This is the column that carries the boom of a 380 kg glass lifter, 150 a year, for indoor use. It leans back 15°; all distances run down its axis from the boom pivot. The pivot's 50 mm boss crosses it at 0, between boom cheeks 100 mm apart. The chassis plate meets its front from 927 to 1,031, and its foot ends level with the rails' underside, 975 mm below the pivot in height. Two hoses enter at the front at 946, 16 either side of centre. A control box mounts in front at 351 and 651, 28 to the right, with a cable entry at 420. Behind, a gauge panel is fixed at 115 and 293, 26 either side; its fittings project inward at 130, 205 and 262, the middle group 60 across. An M24 plug sits at 325. The boom pulls up with 14 kN and back with 6 kN, raised and run out with the full load; counterweights add 0.5 kN m at the foot.

The column has to fit between the boom cheeks, resist bending at its foot, and hide hoses and wiring. An S355 box tube, 160 × 90 × 5 mm, does all three. It is sawn square at the top and at 15° at the foot, so that the foot lies level.

The 90 mm width leaves room for the pivot boss to stand proud of both sides. The 160 mm depth lies in the plane of bending. At the foot the boom gives about 2.1 kN m and the counterweights 0.5. With the two hose holes taken out, the section modulus is about 72 cm³, so the bending stress is near 36 MPa.

A 64 mm window and two of 25 mm in the rear wall let the panel's fittings stand inside. They lie high up, where bending is small. The 5 mm wall gives M5 screws six turns of thread, so box and panel need no nuts.

The pivot's 50 mm holes pass through both sides. The tube is welded into the chassis and powder-coated with it.

The model, in CadQuery:

```python
"""Mast, drawn plumb with the boom pivot at the origin: x forward, y to the left, z up its axis, so that distances down from the pivot are negative."""

from math import cos, radians, tan
import cadquery as cq

SIDES = (-1, 1)  # right, left
GROMMET = 16
HOSE_PORT = 22
RAIL_H = 100
RAIL_Z = 135
RAIL_LOW = RAIL_Z - RAIL_H / 2
PIVOT = (-1161, 1060)
MAST_LEAN = 15
MAST_D = 160
MAST_W = 90
MAST_WALL = 5
MAST_TOP = 45
PIVOT_BOSS_D = 50
LAMP_S, GAUGE_S, HORN_S, PLUG_S, MAST_PORT_S, FOOT_PORT_S = -130, -205, -262, -325, -420, -946
PLUG_THREAD = 24
HOSE_Y = 16
GAUGE_PANEL_SCREWS = [(s, side * 26) for s in (-293, -115) for side in SIDES]
GAUGE_WINDOW = 64
NUT_WINDOW = 25
BOX_AT = -501
BOX_FIXINGS, BOX_FIXING_Y = (-150, 150), -28


def hollow_section(w, h, wall, length):
    """EN 10219 cold-formed hollow section: outside corners of twice the wall."""
    outside = cq.Workplane("XY").box(w, h, length, centered=(True, True, False)).edges("|Z").fillet(2 * wall)
    inside = (
        cq.Workplane("XY")
        .box(w - 2 * wall, h - 2 * wall, length, centered=(True, True, False))
        .edges("|Z")
        .fillet(wall)
    )
    return outside.cut(inside)


def drill(face, d, depth, *places):
    """Holes at places (y, s), from the workplane forward."""
    return face.pushPoints(places).circle(d / 2).extrude(depth)


foot = (RAIL_LOW - PIVOT[1]) / cos(radians(MAST_LEAN))
drop = MAST_D * tan(radians(MAST_LEAN))
below_foot = (
    cq.Workplane("XZ")
    .polyline([
        (-MAST_D, foot + drop),
        (MAST_D, foot - drop),
        (MAST_D, foot - 2 * MAST_D),
        (-MAST_D, foot - 2 * MAST_D),
    ])
    .close()
    .extrude(MAST_W, both=True)
)

mast_rear = cq.Workplane("YZ", origin=(-MAST_D / 2, 0, 0))
mast_front = cq.Workplane("YZ", origin=(MAST_D / 2 - MAST_WALL, 0, 0))

mast = (
    hollow_section(MAST_D, MAST_W, MAST_WALL, MAST_TOP - foot + MAST_D)
    .translate((0, 0, foot - MAST_D))
    .cut(below_foot)
    .cut(cq.Workplane("XZ").circle(PIVOT_BOSS_D / 2).extrude(MAST_W / 2, both=True))
    .cut(drill(mast_front, HOSE_PORT, MAST_WALL, *((side * HOSE_Y, FOOT_PORT_S) for side in SIDES)))
    .cut(drill(mast_front, GROMMET, MAST_WALL, (0, MAST_PORT_S)))
    .cut(drill(mast_front, 5, MAST_WALL, *((BOX_FIXING_Y, BOX_AT + s) for s in BOX_FIXINGS)))
    .cut(drill(mast_rear, GAUGE_WINDOW, MAST_D / 2, (0, GAUGE_S)))
    .cut(drill(mast_rear, NUT_WINDOW, MAST_WALL, (0, LAMP_S), (0, HORN_S)))
    .cut(drill(mast_rear, 5, MAST_WALL, *((y, s) for s, y in GAUGE_PANEL_SCREWS)))
    .cut(drill(mast_rear, PLUG_THREAD, MAST_WALL, (0, PLUG_S)))
)

result = mast
```
